Behind a belt pulley, this upright carries a small bar that reaches forward over the belt and stops it from jumping teeth when slack. With the pulley's axis and the belt's middle plane as datum, the base plate lies 62 mm below the axis and ends 66 mm behind it, M5 screws come up through it 55 mm behind the axis at 2.5 mm inboard and 25.5 mm outboard of the belt's middle, standing 10.6 mm proud, and the bar's end face bears 51 mm behind the axis, held by two M3 screws 40.5 mm above it and 4 mm either side of the middle. The belt may push the bar up with 50 N directly above the axis; the hall is dusty, and 60 posts are made a year.

What matters is stiffness, because any lean of the post lifts the bar off the belt. The push bends the post with 50 N × 55 mm = 2.75 Nm. A plate 48 mm wide and 8 mm thick leans about 0.002 rad over its height, which raises the bar by 0.1 mm at the belt. Stress is only some 6 MPa.

At sixty a year, a piece of 6061-T6 flat bar, milled to shape, needs no tooling. It stands 108 mm high, which leaves 5.5 mm above the bar's screws.

The two M5 threads run 12 mm up into the foot, in the middle of the thickness, and leave 1.5 mm of metal on each side. The M3 screws pass through 3.4 mm holes from behind. An upright slot, 16 × 7 mm, goes through the outboard half.

CAD program (CadQuery, mm):

```python
"""Guard post: x outboard, the belt's middle at x = 67.5; y up from the base, the pulley's axis at y = 62; z forward from the post's back face, 59 behind the axis."""

import cadquery as cq

CLEAR = {2: 2.2, 2.5: 2.7, 3: 3.4, 4: 4.5, 5: 5.5, 6: 6.6}
PITCH = {2: 0.4, 2.5: 0.45, 3: 0.5, 4: 0.7, 5: 0.8, 6: 1.0}
BELT_X = 67.5
FOOT_THREAD = 12
POST_X = (55, 103)
POST_T = 8
POST_H = 108
POST_SLOT, POST_SLOT_L, POST_SLOT_W = (94, 81), 16, 7
POST_FEET = (65, 93)
GUARD_H = 11
GUARD_SCREW_X = 4


def tap_drill_depth(size, thread):
    return thread + 3 * PITCH[size]


def tapped_holes(body, plane, points, size, thread):
    """Blind threads that go down from a plane, each with its tap drill's hole beyond."""
    return (
        body.copyWorkplane(cq.Workplane(plane))
        .pushPoints(points)
        .cboreHole(size - PITCH[size], size, thread, tap_drill_depth(size, thread))
    )


GUARD_SCREWS = [(BELT_X + k * GUARD_SCREW_X, POST_H - GUARD_H / 2) for k in (-1, 1)]

post = (
    cq.Workplane("XY")
    .moveTo(POST_X[0], 0)
    .rect(POST_X[1] - POST_X[0], POST_H, centered=False)
    .extrude(POST_T)
    .moveTo(*POST_SLOT)
    .slot2D(POST_SLOT_L, POST_SLOT_W, 90)
    .cutThruAll()
    .pushPoints(GUARD_SCREWS)
    .circle(CLEAR[3] / 2)
    .cutThruAll()
)
post = tapped_holes(post, "XZ", [(x, POST_T / 2) for x in POST_FEET], 5, FOOT_THREAD)

result = post
```
